To steady a robot's elbow on the side away from its reducer, a bolted left cheek carries the inner ring of a 50 × 65 × 7 mm bearing, loaded radially with up to 1.4 kN. Positions are taken from the shoulder axis (rear, up) and leftwards from the arm's middle plane: the elbow axis is at (0, 225), the bearing spans 34.5 to 41.5 mm, and an 84 mm wide housing turns beside it; the joint to the lower arm is a plane at 28 mm, with M5 threads at (−5, 62), (36, 63), (4, 135.3) and (18, 135.3) and 4 mm dowels at (15, 61) and (11, 135.5). A 17 mm cable bundle climbs inside, under a cover at 76 mm, and turns through the bearing's middle, twisting with the elbow; a 50 mm square motor centred at (11, 104) is inserted through the cheek. Seven M3 screws hold the cover, at (13, 73), (41, 135), (39, 193), (28, 250), (−32, 245), (−24, 188) and (−20, 130); two more, at (5, 155.5) and (5, 180.5), hold the bundle's bracket on seats at 51 mm. Yearly need: 3,000, indoors.

A cable bundle has to pass where the bearing sits, so the journal is a hollow spigot: 50.02 mm outside for a press fit, 41 mm inside. Both edges of the bore are rounded with 3 mm, because the harness bends over them at every move.

The cheek is a shell with a cable chamber and a round passage for the motor. I cast it in A356 by gravity over a sand core, with a 4 mm wall beside the elbow. Spigot and joint face are machined from the same side, which keeps them square to each other.

The load acts 126 mm above the middle of the four screws: 1.4 kN × 126 mm is about 180 Nm. M5 screws at 8 Nm clamp some 8 kN each, and friction at 0.15 and about 40 mm radius holds about 190 Nm, before the direct pull of 1.4 kN is added. The moment asks about 1.1 kN of each screw and the pull up to 0.35 kN more, but friction gives only 1.2 kN: at full load the joint slips until its two dowels carry the rest, and slipping again and again can work the screws loose. Their machined seats keep the clamping force but don't cure this. A diamond-coated friction foil, 0.1 mm thick, must go into the joint, and the cheek's joint face must be cut 0.1 mm deeper, so that the bearing stays in place. At a friction of 0.5 each screw then holds 4 kN against the 1.45 kN asked. The joint must still be tested.

CAD program (build123d, mm):

```python
"""Arm support, the left cheek. From the shoulder axis, x points to the rear and z up; left of the arm's middle plane, y is negative."""

import math
from functools import cache
from typing import NamedTuple
from build123d import *

ARM_L = 225
WALL = 4  # cast links
STOCK = 1.2  # on cast faces that are machined
DRAFT = 0.012  # a side, for each mm along the pull
LEAD_IN = 0.5
SEAM = 0.3
TRAVEL = 1.5  # a motor slides this far each way to tighten its belt
PITCH = {2: 0.4, 2.5: 0.45, 3: 0.5, 4: 0.7, 5: 0.8, 12: 1}
CLEARANCE = {2: 2.4, 2.5: 2.9, 3: 3.4, 4: 4.5, 5: 5.5}
WASHER = {3: (3.2, 7, 0.5), 4: (4.3, 9, 0.8)}  # ISO 7089: bore, outside, thickness
DRILL_POINT = math.tan(math.radians(20))


def sign(up):
    return -1 if up[0] == "-" else 1


def spot(axis, u, v, level):
    return Vector({"x": (level, u, v), "y": (u, level, v), "z": (u, v, level)}[axis[-1]])


def facing(up, at, level, across=(1, 0)):
    """The place whose z points along up and whose x points along across."""
    return Plane(spot(up, *at, level), spot(up, *across, 0), spot(up, 0, 0, sign(up))).location


def rect(u0, u1, v0, v1, r):
    return [(u0 + r, v0 + r, r), (u1 - r, v0 + r, r), (u1 - r, v1 - r, r), (u0 + r, v1 - r, r)]


def polar(at, r, angle):
    return at[0] + r * math.cos(math.radians(angle)), at[1] + r * math.sin(math.radians(angle))


def arcs(chain, inset=0):
    """Start, middle and end of each arc of a chain; straight tangents join them."""
    ways = [math.degrees(math.atan2(b[1] - a[1], b[0] - a[0]) - math.acos((a[2] - b[2]) / math.dist(a[:2], b[:2])))
        for a, b in zip(chain, chain[1:] + chain[:1])]
    found = []
    for k, (u, v, r) in enumerate(chain):
        sweep = (ways[k] - ways[k - 1]) % 360 - 360 * (r < 0)
        found.append([polar((u, v), r - inset, ways[k - 1] + sweep * part) for part in (0, 0.5, 1)])
    return found


def outline(chain, axis="z", level=0, inset=0):
    bows = [[spot(axis, *p, level) for p in arc] for arc in arcs(chain, inset)]
    return Wire([edge for a, b in zip(bows, bows[1:] + bows[:1]) for edge in (Edge.make_three_point_arc(*a), Edge.make_line(a[2], b[0]))])


def prism(chain, axis, *levels, rounds=()):
    """A chain drawn through levels, each a number or (level, inset); rounds lists (level, edge radius)."""
    body = Solid.make_loft([outline(chain, axis, *(h if isinstance(h, tuple) else (h,))) for h in levels], ruled=True)
    for level, r in rounds:
        body = body.fillet(r, body.edges().filter_by_position(Axis((0, 0, 0), spot(axis, 0, 0, 1)), level - 0.01, level + 0.01))
    return body


def drafted(chain, y0, y1, inset=0, rounds=()):
    """A chain drawn along y, widest at the parting y = 0."""
    levels = sorted({y0, y1, 0} if y0 < 0 < y1 else {y0, y1})
    return prism(chain, "y", *[(y, inset + DRAFT * abs(y)) for y in levels], rounds=rounds)


def turned(axis, profile, at=(0, 0)):
    """A closed profile of (r, level) or (r, level, corner radius) revolved about an axis through at."""
    corners = [spot(axis, at[0] + p[0], at[1], p[1]) for p in profile]
    face = Face(Wire.make_polygon(corners))
    for p, corner in zip(profile, corners):
        if len(p) > 2:
            face = face.fillet_2d(p[2], [face.vertices().sort_by_distance(corner)[0]])
    return Solid.revolve(face, 360, Axis(spot(axis, *at, 0), spot(axis, 0, 0, 1)))


def stepped(axis, *steps, at=(0, 0)):
    """A stepped round from level, diameter, level, diameter, ..., level."""
    walls = [(d / 2, h) for k, d in enumerate(steps[1::2]) for h in (steps[2 * k], steps[2 * k + 2])]
    return turned(axis, [(0, steps[0]), *walls, (0, steps[-1])], at)


def block(x0, x1, y0, y1, z0, z1):
    (x0, x1), (y0, y1), (z0, z1) = sorted((x0, x1)), sorted((y0, y1)), sorted((z0, z1))
    return Solid.make_box(x1 - x0, y1 - y0, z1 - z0, Plane((x0, y0, z0)))


def bow(axis, at, r, first, last, width, level, other):
    """A curved slot about at, whose round ends have their centres at the angles first and last."""
    sides = [[polar(at, r + way * width / 2, angle) for angle in (first, (first + last) / 2, last)] for way in (1, -1)]
    ends = [[polar(polar(at, r, angle), width / 2, angle + way * turn) for turn in (0, 90, 180)] for angle, way in ((first, -1), (last, 1))]
    rim = Wire([Edge.make_three_point_arc(*[spot(axis, *p, level) for p in arc]) for arc in sides + ends])
    return Solid.extrude(Face(rim), spot(axis, 0, 0, other - level))


def bosses(points, r, axis, *levels, spine, flare=2):
    """Screw bosses, each tied by a rib to the wall that lies away from the line spine."""
    (u0, v0), (u1, v1) = spine
    found = []
    for u, v in points:
        t = min(max(((u - u0) * (u1 - u0) + (v - v0) * (v1 - v0)) / math.dist(*spine) ** 2, 0), 1)
        away = math.degrees(math.atan2(v - v0 - t * (v1 - v0), u - u0 - t * (u1 - u0)))
        found.append(prism([(u, v, r), (*polar((u, v), 26, away), r + flare)], axis, *levels))
    return found


def flowing(rows, wall=0):
    """A smooth body up z through rows (z, x0, x1, half width, fullness), with draft from y = 0."""
    sections = []
    for z, x0, x1, half, full in rows:
        mid, long, wide = (x0 + x1) / 2, (x1 - x0) / 2 - wall, half - wall
        halves = []
        for side in (1, -1):
            points = []
            for k in range(13):
                c, s = math.cos(k * math.pi / 12), math.sin(k * math.pi / 12)
                r = (abs(c) ** full + abs(s) ** full) ** (-1 / full)
                points.append(Vector(mid + side * (long - 2 * DRAFT * wide * r * s) * r * c, side * wide * r * s, z))
            ways = [Vector(-2 * DRAFT * side, way * side, 0) * (wide * math.pi / 12) for way in (1, -1)]
            halves.append(Edge.make_spline(points, ways, parameters=list(range(13)), scale=False))
        sections.append(Wire(halves))
    return Solid.make_loft(sections)


class Cut(NamedTuple):
    """One machined feature, cut from the side up, between the levels top and floor.
    face and pocket take a chain (with d, an island of that diameter stays at along);
    seat, spigot, bore, spot, drill, ream, tap and slot take centres and a diameter;
    notch takes its inner and outer end and a width; track takes a centre, a width, and as along its radius and end angles."""
    kind: str
    up: str
    top: float
    floor: float
    at: list
    d: float = 0
    along: tuple = (0, 1)


class Bolts(NamedTuple):
    """A pattern of screws whose heads look along up and bear on the level seat; over a slot or a terminal each has a washer."""
    size: float
    length: float
    up: str
    seat: float
    at: list
    standard: str = "ISO4762"
    washer: bool = False

    @property
    def lift(self):
        return WASHER[self.size][2] if self.washer else 0

    def clear(self, face):
        """Clearance holes, drilled from the mating face."""
        return Cut("drill", flipped(self.up), face, self.seat + sign(self.up), self.at, CLEARANCE[self.size])

    def through(self, face):
        """Clearance holes, drilled from the head's side."""
        return Cut("drill", self.up, self.seat, face - sign(self.up), self.at, CLEARANCE[self.size])

    def sunk(self, top, d):
        return Cut("spot", self.up, top, self.seat, self.at, d)

    def slots(self, face, along):
        return Cut("slot", self.up, self.seat, face - sign(self.up) * 0.5, self.at, CLEARANCE[self.size], along)

    def tapped(self, face):
        return Cut("tap", self.up, face, self.seat - sign(self.up) * (self.length - self.lift + 2 * PITCH[self.size]), self.at, self.size)

    def places(self, frame):
        return [frame * facing(self.up, at, self.seat) for at in self.at]


def flipped(up):
    return ("+" if sign(up) < 0 else "-") + up[1]


def cutters(cut):
    """The solids that a feature takes away."""
    kind, up, top, floor, at, d, along = cut
    s, r = sign(up), d / 2
    if kind in ("face", "pocket"):
        return [prism(at, up, floor, top) - stepped(up, floor, d, top, at=along) if d else prism(at, up, floor, top)]
    if kind == "slot":
        return [prism([(u + way * along[0], v + way * along[1], r) for way in (-TRAVEL, TRAVEL)], up, floor, top) for u, v in at]
    if kind == "notch":
        return [prism([(*end, r) for end in at], up, floor, top)]
    if kind == "track":
        return [bow(up, at[0], *along, d, floor, top)]
    if kind == "spigot":
        profile = [(r, floor), (r + 4, floor), (r + 4, top), (r - LEAD_IN, top), (r, top - s * LEAD_IN)]
    elif kind == "seat":
        profile = [(0, floor), (r, floor), (r, top - s * LEAD_IN), (r + LEAD_IN, top), (0, top)]
    elif kind == "tap":
        core, deep = (d - PITCH[d]) / 2, floor - s * 2 * PITCH[d]
        profile = [(0, deep - s * core * DRILL_POINT), (core, deep), (core, floor), (r, floor), (r, top), (0, top)]
    elif kind == "ream":
        core, deep = round(d - 0.2, 1) / 2, floor - s * 0.6
        profile = [(0, deep - s * core * DRILL_POINT), (core, deep), (core, floor), (r, floor), (r, top), (0, top)]
    elif kind == "drill":
        profile = [(0, floor - s * r * DRILL_POINT), (r, floor), (r, top), (0, top)]
    else:
        profile = [(0, floor), (r, floor), (r, top), (0, top)]
    return [turned(up, profile, centre) for centre in at]


def faced(up, level):
    return Cut("face", up, level + sign(up) * 3 * STOCK, level, rect(-400, 400, -400, 400, 10))


BIG_BEARING = (50, 65, 7)  # 6810
DOWEL_FREE = 4.02
STRAP_T, BRACKET_HOLE = 1, 12.5  # the harness is tied to brackets of folded strip
SUPPORT_Y = -43


def spigot(at, face, y):
    """The hollow journal of a support cheek, with the shoulder for its bearing's inner ring."""
    return turned("y", [(0, face - 2), (BIG_BEARING[0] / 2 + 2.5, face - 2), (BIG_BEARING[0] / 2 + 2, y + 1), (BIG_BEARING[0] / 2 + 1.8, y + 1),
        (BIG_BEARING[0] / 2 + STOCK, y + BIG_BEARING[2] + STOCK), (0, y + BIG_BEARING[2] + STOCK)], at)


def spigot_cuts(at, y):
    return [Cut("bore", "+y", y + BIG_BEARING[2] + 3, y + BIG_BEARING[2], [at], BIG_BEARING[0] + 6),
        Cut("spigot", "+y", y + BIG_BEARING[2], y, [at], BIG_BEARING[0] + 0.02)]


def bracket_bolts(at):
    return Bolts(3, 5, "-y", BRACKET_Y - STRAP_T, [(at[0], at[1] + side * BRACKET_HOLE) for side in (-1, 1)])


def bracket_posts(bolts):
    return [stepped("y", BRACKET_Y - STOCK, 7.5, SUPPORT_Y, at=at) for at in bolts.at]


def bracket_cuts(bolts):
    return [Cut("spot", "-y", BRACKET_Y - 2, BRACKET_Y, bolts.at, 9), bolts.tapped(BRACKET_Y)]


BRACKET_Y = -51
ARM_BRACKET_AT = (5, 168)
ARM_BRACKET_BOLTS = bracket_bolts(ARM_BRACKET_AT)
ELBOW, ELBOW_R = (0, ARM_L), 44.5
MOTOR_3_AT, CROSSBAR_R = (11, 104), 37.5
ARM = [(*MOTOR_3_AT, CROSSBAR_R), (*ELBOW, ELBOW_R), (-86, 165, -59.5)]
NECK = [(12, -42, 45, 35, 4), (32, -32, 46, 35, 4), (52, -22, 46.5, 34.5, 4), (72, -20, 46.5, 39, 4), (92, -20, 45, 48, 4)]
CROSSBAR_FRONT, BROW_AT, BROW_R = -20.7, (-2, 116), 18.7  # the crossbar is flat in front, where the forearm folds down to it
ARM_GAP = [(*BROW_AT, -BROW_R), (*MOTOR_3_AT, -CROSSBAR_R + 1.2), (82, 40, 9), (110, 40, 9), (110, 300, 9), (-90, 300, 9), (-90, 79, 9),
    (CROSSBAR_FRONT - 9, 79, 9)]
HARNESS_WAY = rect(-3, 27, 68, 84, 6)  # under motor 3
ARM_SEAM = 76
ARM_CHEEK_Y, ARM_SPLIT_Y, ARM_SPLIT_Z = 43, -28, 55
ARM_SUPPORT_WALL_Y = -ARM_CHEEK_Y - WALL  # the floor of the cable chamber
ARM_SPINE = (MOTOR_3_AT, ELBOW)
ARM_SCREWS = [(13, 73), (41, 135), (39, 193), (28, 250), (-32, 245), (-24, 188), (-20, 130)]
ARM_DOWELS = [(15, 61), (11, 135.5)]
ARM_COVER_BOLTS = {side: Bolts(3, 10, "+y" if side > 0 else "-y", side * (ARM_SEAM + 2), ARM_SCREWS) for side in (-1, 1)}
ROOT_BOLTS = Bolts(5, 16, "-y", -35, [(-5, 62), (36, 63)])
CHEEK_BOLTS = Bolts(5, 25, "-y", ARM_SUPPORT_WALL_Y + 2, [(4, 135.3), (18, 135.3)])
CHEEK_PAD_Z = 131


@cache
def arm_shape():
    """The outside of the lower arm with its support, less the covers."""
    with BuildPart() as arm:
        add(drafted(ARM, -ARM_SEAM - STOCK, ARM_SEAM + STOCK))
        add(flowing(NECK))
        add(prism([(*at, 7) for at in ROOT_BOLTS.at] + [(*MOTOR_3_AT, CROSSBAR_R - 5)], "y", -16, (-39, 0.4), rounds=[(-39, 2)]))
    return arm.part


@cache
def arm_gap():
    """The fork's gap over the crossbar, in which the elbow swings."""
    with BuildPart() as gap:
        add(prism(ARM_GAP, "y", -ARM_CHEEK_Y, ARM_CHEEK_Y, rounds=[(-ARM_CHEEK_Y, 6), (ARM_CHEEK_Y, 6)]))
        add(arm_scoops())
        add(block(0, 120, -70, 70, 0, MOTOR_3_AT[1]), mode=Mode.SUBTRACT)
    return gap.part


@cache
def arm_scoops(inset=0):
    """The chamfers on the cheeks' inner edges, front and rear."""
    y = ARM_CHEEK_Y - 7
    with BuildPart() as scoops:
        add([prism([(near, -y + 4, 4), (far, -y - 28, 4), (far, y + 28, 4), (near, y - 4, 4)][::way], "z", (low, inset), (ARM_L - 5, inset))
            for near, far, low, way in ((3, -60, 78, -1), (21, 66, 100, 1))])
        add(prism(ARM_GAP, "y", (-70, inset), (70, inset)), mode=Mode.INTERSECT)
        add(stepped("y", -80, 2 * (ELBOW_R - 0.2 + inset), 80, at=ELBOW), mode=Mode.SUBTRACT)
    return scoops.part


def motor_tube(y0, y1):
    """The crossbar's inside."""
    return stepped("y", y0, 2 * (CROSSBAR_R - 5), y1, at=MOTOR_3_AT) & block(CROSSBAR_FRONT + WALL, 60, y0, y1, 0, ARM_L)


BEARING_3_Y = -ARM_CHEEK_Y + 1.5
JOURNAL_3_END, LIP_R = BEARING_3_Y + BIG_BEARING[2], 3  # both edges of the journal's bore are rounded for the harness
HARNESS_BORE = [(0, ARM_SUPPORT_WALL_Y - 1), (25, ARM_SUPPORT_WALL_Y - 1), (25, ARM_SUPPORT_WALL_Y), (20.5, ARM_SUPPORT_WALL_Y, LIP_R),
    (20.5, JOURNAL_3_END + LEAD_IN, LIP_R), (23.6, JOURNAL_3_END + LEAD_IN), (23.6, JOURNAL_3_END + 5), (0, JOURNAL_3_END + 5)]


@cache
def arm_support_skin():
    with BuildPart() as support:
        add(arm_shape())
        add(block(-100, 100, ARM_SPLIT_Y + STOCK, -100, ARM_SPLIT_Z + SEAM, 300), mode=Mode.INTERSECT)
    return support.part


@cache
def arm_support_gap():
    return arm_gap() - spigot(ELBOW, -ARM_CHEEK_Y, BEARING_3_Y)


@cache
def arm_support_room():
    """The cable chamber."""
    with BuildPart() as room:
        add(drafted(ARM, -ARM_SEAM - 4, ARM_SUPPORT_WALL_Y, WALL - 0.5))
        add(arm_scoops(-WALL), mode=Mode.SUBTRACT)
        add(motor_tube(ARM_SUPPORT_WALL_Y - 1, ARM_SPLIT_Y + 4))
        add(prism(HARNESS_WAY, "y", (ARM_SPLIT_Y - 7, 3.5), (ARM_SPLIT_Y + 4, -1)))
        add(block(-9, 31, ARM_SUPPORT_WALL_Y, 0, CHEEK_PAD_Z, 145), mode=Mode.SUBTRACT)
        add(bosses(ARM_SCREWS, 4, "y", -ARM_SEAM + 12, -ARM_SEAM - 5, spine=ARM_SPINE, flare=-2), mode=Mode.SUBTRACT)
        add(bracket_posts(ARM_BRACKET_BOLTS), mode=Mode.SUBTRACT)
        add(turned("y", HARNESS_BORE, ELBOW))
    return room.part


ARM_SUPPORT_CUTS = [
    faced("+y", ARM_SPLIT_Y),
    *spigot_cuts(ELBOW, BEARING_3_Y),
    ROOT_BOLTS.clear(ARM_SPLIT_Y),
    CHEEK_BOLTS.clear(ARM_SPLIT_Y),
    Cut("ream", "+y", ARM_SPLIT_Y, ARM_SPLIT_Y - 6, ARM_DOWELS, DOWEL_FREE),
    faced("-y", -ARM_SEAM),
    ARM_COVER_BOLTS[-1].tapped(-ARM_SEAM),
    ROOT_BOLTS.sunk(-42, 10),
    CHEEK_BOLTS.sunk(ARM_SUPPORT_WALL_Y - 1, 10),
    *bracket_cuts(ARM_BRACKET_BOLTS),
]
blank = arm_support_skin() - arm_support_gap() - arm_support_room()
cuts = ARM_SUPPORT_CUTS

with BuildPart() as piece:
    add(blank)
    for stage in (("face", "pocket"), ("bore", "spot"), ("seat", "spigot", "slot", "track", "notch"), ("drill", "ream", "tap")):
        if solids := [solid for cut in cuts if cut.kind in stage for solid in cutters(cut)]:
            add(solids, mode=Mode.SUBTRACT)

result = piece.part
```
